- Lets a fitter shift a hydraulic valve by hand with the power off, by pressing a thin rod against it.
- Datum: inner face of the steel end plug that closes the solenoid's tube; outward is positive. The plug has a 6 mm bore and ends at +18.5 mm. The tube inside is 16 mm wide.
- The armature's end lies at -4.6 mm at centre. The other solenoid can push it back to -2.0 mm, where it must still be free. By hand it must go to -7.2 mm.
- Hand force: 50 N at most with the tank line unpressurised, of which the valve's spring takes 33.5 N.
- The tube holds mineral oil at up to 160 bar. The part must neither leak nor be blown out.
- The outer end is open to weather and must not stand proud.
- 40,000 a year.

At 160 bar the oil drives the pin outward with 16 MPa × 28.3 mm² = 452 N. A 9 mm head on the inner end rests against the plug and holds it in. The head is 1.5 mm thick, which leaves 0.5 mm to the armature when that is pushed back.

The shaft is 5.95 mm in the 6 mm bore, a gap too narrow for the seal to creep into. An O-ring of 1.5 mm cord sits in a groove 2 mm wide and 3.6 mm in diameter, squeezed to 1.2 mm. The groove is near the outer end, so after the full 5.7 mm of travel the ring is still inside the bore. Pressure on the ring pulls the groove's core with 290 N, or 290 / 10.2 = 28 MPa.

The outer end stays 0.5 mm below the plug's face, safe from a chance knock.

The pin is turned from C360 brass, which cuts fast, slides well on steel and doesn't rust at the open end.

The model, in CadQuery:

```python
"""Override pin. z = 0 is the inner face of its head, at -1.5 mm from the brief's datum; z points outward."""

import cadquery as cq

EDGE = 0.4  # chamfer of turned edges
OVERRIDE_D = 5.95
OVERRIDE_L = 19.5
OVERRIDE_HEAD_D = 9
OVERRIDE_HEAD_T = 1.5
OVERRIDE_GROOVE_D = 3.6
OVERRIDE_GROOVE_W = 2
OVERRIDE_GROOVE_Z = 16

result = (
    cq.Workplane("XY")
    .circle(OVERRIDE_HEAD_D / 2)
    .extrude(OVERRIDE_HEAD_T)
    .faces(">Z")
    .workplane()
    .circle(OVERRIDE_D / 2)
    .extrude(OVERRIDE_GROOVE_Z - OVERRIDE_HEAD_T)
    .faces(">Z")
    .workplane()
    .circle(OVERRIDE_GROOVE_D / 2)
    .extrude(OVERRIDE_GROOVE_W)
    .faces(">Z")
    .workplane()
    .circle(OVERRIDE_D / 2)
    .extrude(OVERRIDE_L - OVERRIDE_GROOVE_Z - OVERRIDE_GROOVE_W)
    .faces(">Z")
    .edges()
    .chamfer(EDGE)
)
```
